A small quadcopter carries its battery on an upper deck, which the owner lifts off to reach the boards. We need 3,000 decks a year.

Datum: the aircraft's centre, nose towards -y, in mm.
- It rests on three posts, 4 across, at (±9.1, -37.5) and (0, 37.5), each with an M2 × 5 screw from above that needs at least 3 of thread.
- Two camera cheeks below reach into it at (±7.55, -31.7) with tabs 1 thick, 5 long in y and 1.5 high. It must locate them, yet lift off by hand.
- The camera pivots 10 below the deck at y = -31.7 and looks up to 40 degrees above level.
- Propeller discs of 65 turn about (±44.2, ±44.2); stay 1 clear of them in plan.
- The battery weighs 45 g and pulls 2.7 N in a hard manoeuvre. Its straps go round the deck and must not creep along it.

The deck is light work: 2.7 N at the middle of a 75 mm span. In 1.5 mm phenolic laminate the narrowest section near the middle, 12.2 mm net, sees about 11 MPa. That thickness also brings the cheeks' tabs flush and leaves the screws 3.5 mm of thread.

It is drilled and routed in one set-up from below, because the only chamfers, the 0.4 mm lead-ins of the cheek slots, are on the underside. The slots are 5.02 mm long for a 5 mm tab, so the deck slips on and off.

Round ears cover the front posts and clear the propellers by 1.1 mm in plan. Between them the front edge steps back in a shallow V, so the camera sees past it when tilted up. Two notches on each side hold the straps in place. The tail narrows to the single rear post. Slanted windows, round holes and a keyhole take out mass along the middle.

CAD program (build123d, mm):

```python
"""Top plate."""

import math
from build123d import *

CAMERA_GAP = 14.1  # 14 mm nano camera; its pivot screws spring the cheeks in against it and clamp the tilt
M2_CLEAR = 2.1
POST_X, POST_Y = 9.1, 37.5  # a 14 mm camera tilts between the front posts
POSTS = [(-POST_X, -POST_Y), (POST_X, -POST_Y), (0, POST_Y)]
NOSE_HALF = 11.1
NOSE_Y = -40.0
EAR_R = 2.0
WINDOW_R = 1.0
CHEEK_T, TAB_L = 1.0, 5.0
SLOT_X, SLOT_Y = (CAMERA_GAP + CHEEK_T) / 2, -31.7
SLOT_W = CHEEK_T + 0.02  # cut to the measured sheet
TOP_SLOT_L = TAB_L + 0.02  # a slip fit, so that the top plate lays on and lifts off
SLOT_LEAD_IN = 0.4  # chamfer at each slot's mouth, on the bay's side
BONE_L = 2.0
BONE_W = 1.0
TOP_T = 1.5
TOP_HALF, NECK_HALF = 10.9, 9.9
FRONT_STRAP_HALF, REAR_STRAP_HALF = 8.0, 9.5
TOP_TAIL_ANGLE, TOP_TAIL_R = 12.5, 2.2
TOP_CORNER_R = 2.0
TOP_EDGE = [  # corners of one side, from the nose back: x, y, radius
    (0, -34.6, 3.0), (5.8, -36.0, 1.0), (6.7, NOSE_Y, 1.0), (NOSE_HALF, NOSE_Y, EAR_R),  # brow and ear
    (NOSE_HALF, -36.0, EAR_R), (NECK_HALF, -34.0, TOP_CORNER_R), (NECK_HALF, -27.2, TOP_CORNER_R),
    (FRONT_STRAP_HALF, -24.8, TOP_CORNER_R), (FRONT_STRAP_HALF, -16.2, TOP_CORNER_R),  # front strap notch
    (TOP_HALF, -13.2, TOP_CORNER_R), (TOP_HALF, -7.6, TOP_CORNER_R),
    (REAR_STRAP_HALF, -5.6, TOP_CORNER_R), (REAR_STRAP_HALF, 6.6, TOP_CORNER_R),  # rear strap notch
    (TOP_HALF, 8.6, TOP_CORNER_R), (TOP_HALF, 15.0, TOP_CORNER_R),
    (8.6, 17.0, TOP_CORNER_R), (7.7, 21.4, TOP_CORNER_R), (5.2, 24.2, TOP_CORNER_R),  # shoulder
    (0, POST_Y + TOP_TAIL_R / math.sin(math.radians(TOP_TAIL_ANGLE)), TOP_TAIL_R),  # tail
]
VENT = [(-0.7, 2.5), (0.7, 1.1), (0.7, -2.5), (-0.7, -1.1)]  # slanted window: centres of its corners
VENT_X, VENT_LAST_X, VENT_Y, VENT_PITCH = 3.75, 4.2, -26.0, 12.0
VENTS = [(x, VENT_Y + k * VENT_PITCH) for k, x in enumerate((VENT_X, VENT_X, VENT_LAST_X))]
REAR_VENT = [(4.6, 17.1), (6.5, 11.3), (4.6, 13.1)]  # centres of its corners
RHOMB, RHOMB_Y = [(0, 1.15), (0.4, 0), (0, -1.15), (-0.4, 0)], -19.0
SPINE_HOLE, SPINE_HOLES = 3.3, [(0, -6.3), (0, 7.4)]
KEYHOLE_D, KEYHOLE_Y, KEYHOLE_W, KEYHOLE_END = 5.2, 22.7, 2.0, 33.8
SIDES = (-1, 1)


def symmetric(corners):
    """A face from the corners (x, y, radius) of its +x side; the first and the last lie on the centre line."""
    ring = corners + [(-x, y, r) for x, y, r in corners[-2:0:-1]]
    with BuildSketch(mode=Mode.PRIVATE) as outline:
        Polygon(*[(x, y) for x, y, _ in ring], align=None)
        for x, y, r in ring:
            if r:
                fillet(outline.vertices().sort_by_distance((x, y, 0))[0], r)
    return outline.sketch


def window(centres):
    """A window with round corners about these centres."""
    with BuildSketch(mode=Mode.PRIVATE) as opening:
        Polygon(*centres, align=None)
        offset(amount=WINDOW_R)
    return opening.sketch


def cheek_slots(length):
    with BuildSketch(mode=Mode.PRIVATE) as slots:
        with Locations([(side * SLOT_X, SLOT_Y) for side in SIDES]):
            Rectangle(SLOT_W, length - BONE_W)
            with GridLocations(0, length - BONE_W, 1, 2):
                SlotOverall(BONE_L, BONE_W)
    return slots.sketch


def slot_mouths(face):
    """A 90 degree groove with round ends along each slot, sunk into this face."""
    reach, run = SLOT_W / 2 + SLOT_LEAD_IN, TAB_L - SLOT_W
    with BuildPart(mode=Mode.PRIVATE) as grooves:
        with BuildSketch(face):
            with Locations([(side * SLOT_X, SLOT_Y * face.y_dir.Y) for side in SIDES]):
                SlotCenterToCenter(run, 2 * reach, rotation=90)
        extrude(amount=-2 * SLOT_LEAD_IN, taper=45)
    return grooves.part


def top_windows():
    vents = [window([(side * (x + u), y + v) for u, v in VENT[::-side]]) for x, y in VENTS for side in SIDES]
    vents += [window([(side * x, y) for x, y in REAR_VENT[::-side]]) for side in SIDES]
    vents += [window([(x, RHOMB_Y + y) for x, y in RHOMB[::-1]])]
    with BuildSketch(mode=Mode.PRIVATE) as windows:
        add(vents)
        with Locations((0, KEYHOLE_Y)):
            Circle(KEYHOLE_D / 2)
        with Locations((0, (KEYHOLE_Y + KEYHOLE_END) / 2)):
            SlotOverall(KEYHOLE_END - KEYHOLE_Y, KEYHOLE_W, rotation=90)
    return windows.sketch


outline, windows = symmetric(TOP_EDGE), top_windows()
slots, mouths = cheek_slots(TOP_SLOT_L), slot_mouths(-Plane.XY)
with BuildPart() as plate:
    extrude(outline, TOP_T, dir=(0, 0, 1))
    extrude(windows, TOP_T, both=True, mode=Mode.SUBTRACT)
    extrude(slots, TOP_T, both=True, mode=Mode.SUBTRACT)
    add(mouths, mode=Mode.SUBTRACT)
    with Locations(SPINE_HOLES):
        Hole(SPINE_HOLE / 2)
    with Locations(POSTS):
        Hole(M2_CLEAR / 2)

result = plate.part
```
